A drone's camera gimbal, 0.14 kg in all, hangs from four soft mounts by this part. The mounts are 10 mm in diameter, take M3 screws from below, and stand at the corners of a rectangle 26 mm across and 36 mm along. In the middle of the rectangle hangs the first gimbal motor, 23 mm in diameter. Its two M2 threads are 14 mm apart across, 4.5 mm deep, and are reached from above. The gimbal's loom passes through the motor's hollow shaft in a bush that needs a 5 mm hole. The aircraft flies outdoors, and 150 are built a year.

Everything here lies in one plane and the load is only 1.4 N at rest, so a flat plate does it. It is laser cut from 2 mm 5052-H32, tumbled and anodised, and needs no tooling for 150 a year.

The outline is 36 × 46 mm with 5 mm corners. That puts the edge 5 mm from each mount's centre, so every mount is fully covered and nothing stands out beyond them. The corner holes are 3.4 mm for M3. Their screw heads stay almost 8 mm clear of the motor.

In the middle are the 5 mm loom hole and two 2.4 mm holes for the motor. With 2 mm of plate, an M2 × 5 screw has 3 mm in the motor's thread and can't reach its bottom.

The model, in build123d:

```python
"""Gimbal plate."""

from build123d import *

GIMBAL_FEET = (13, 18)
GIMBAL_T = 2
GM_HOLES = 14
CLEAR = {2: 2.4, 3: 3.4, 4: 4.5}


def motor_face_holes():
    """Two screws and the cable's way through a gimbal motor's face."""
    with BuildSketch() as holes:
        Circle(2.5)
        with GridLocations(GM_HOLES, 0, 2, 1):
            Circle(CLEAR[2] / 2)
    return holes.sketch


holes = motor_face_holes()
with BuildPart() as plate:
    with BuildSketch():
        RectangleRounded(2 * GIMBAL_FEET[0] + 10, 2 * GIMBAL_FEET[1] + 10, 5)
        add(holes, mode=Mode.SUBTRACT)
        with GridLocations(2 * GIMBAL_FEET[0], 2 * GIMBAL_FEET[1], 2, 2):
            Circle(CLEAR[3] / 2, mode=Mode.SUBTRACT)
    extrude(amount=GIMBAL_T)

result = plate.part
```
